The carriage of a drone catapult hits three buffers at the top of its rail. This block backs the one above the rail.

Datum: the rail's top face, its centreline, and the block's rear face.
- Rod: 7.94 mm, sliding along the rail 28 mm above it, with a 10 mm body behind.
- Coil spring round the rod: 27 mm outside, 22 mm inside, ending at the rear face.
- Inside the spring, a polyurethane tube 19 mm across and 131 mm long. At rest, the rod's seat is 110 mm behind the rear face. The tube bulges when squeezed.
- A rope sheave, 14 mm wide, rises 8 mm above the rail under the block and must turn free.
- Rail: 75 mm wide, 3 mm wall on a 7.3 mm sleeve, with a 16 mm slot in the middle.
- Load: up to 6 kN forward on the spring and tube, each launch.
- 300 a year, for outdoor use.

The sheave in the middle makes this a bridge with a foot on each side. The arch is 16 mm wide and 11 mm high, so it clears the sheave by 1 mm at each side and 3 mm above, though by only 0.4 mm at its rounded corners.

The polyurethane tube is longer than the space behind the block, so it enters a pocket 20 mm deep. The pocket is 22 mm across: 3 mm more than the tube, for its bulge, and the same as the spring's inside, so the spring lands on the rim. Ahead of it remain 12 mm of reamed 8 mm bore to guide the rod. The walls round the pocket are at least 5.5 mm.

The 6 kN push 28 mm above the rail and try to tip the block. It is 32 mm long with three M5 screws in each 6 mm foot; the rear pair then hold about 2.3 kN each.

At these loads 6061 is enough. The arch runs straight through, so the block is simple to mill.

The model, in FreeCAD:

```python
"""Top block. x runs across from the rail's centreline, y forward from the block's rear face, and z up from the rail's underside, so the rail's top face is at z = 75."""

import FreeCAD as App
import Part
from FreeCAD import Vector

RAIL_SIDE = 75
BRACKET_BASE = 6
TOP_Z = 103
BLOCK_L = 32
BLOCK_TOP = 120
BLOCK_SCREW_X = 22
BLOCK_SCREW_YS = (6, 16, 26)
ROD_GUIDE_D = 8
TOP_POCKET = (22, 20)
Y = Vector(0, 1, 0)
Z = Vector(0, 0, 1)
SIDES = (1, -1)


def rod(at, along, d, length):
    return Part.makeCylinder(d / 2, length, Vector(*at), along)


def both_sides(half):
    """A face in the XZ plane through the corners (x, z) and their mirror images."""
    corners = [*half, *((-x, z) for x, z in half[::-1])]
    points = [Vector(x, 0, z) for x, z in corners]
    return Part.Face(Part.makePolygon([*points, points[0]]))


def round_corners(shape, x, z, radius):
    """Fillet the edges along y at (x, z) and (-x, z)."""
    edges = [
        e for e in shape.Edges
        if abs(abs(e.CenterOfMass.x) - x) < 1e-3 and abs(e.CenterOfMass.z - z) < 1e-3
    ]
    return shape.makeFillet(radius, edges)


def top_block(bore):
    """A bridge over the tow rope, with a foot on each side."""
    foot, arch = RAIL_SIDE + BRACKET_BASE, RAIL_SIDE + 11
    profile = both_sides([(8, arch), (8, RAIL_SIDE), (29, RAIL_SIDE), (29, foot), (16.5, foot), (16.5, BLOCK_TOP)])
    block = profile.extrude(Y * BLOCK_L)
    for x, z, radius in ((8, arch, 6), (29, foot, 1), (16.5, BLOCK_TOP, 7)):
        block = round_corners(block, x, z, radius)
    block = block.cut(rod((0, 0, TOP_Z), Y, bore, BLOCK_L))
    for side in SIDES:
        for y in BLOCK_SCREW_YS:
            block = block.cut(rod((side * BLOCK_SCREW_X, y, foot), -Z, 5.5, BRACKET_BASE))
    return block


block = top_block(ROD_GUIDE_D)
block = block.cut(rod((0, 0, TOP_Z), Y, *TOP_POCKET))

result = block
Part.show(result)
```
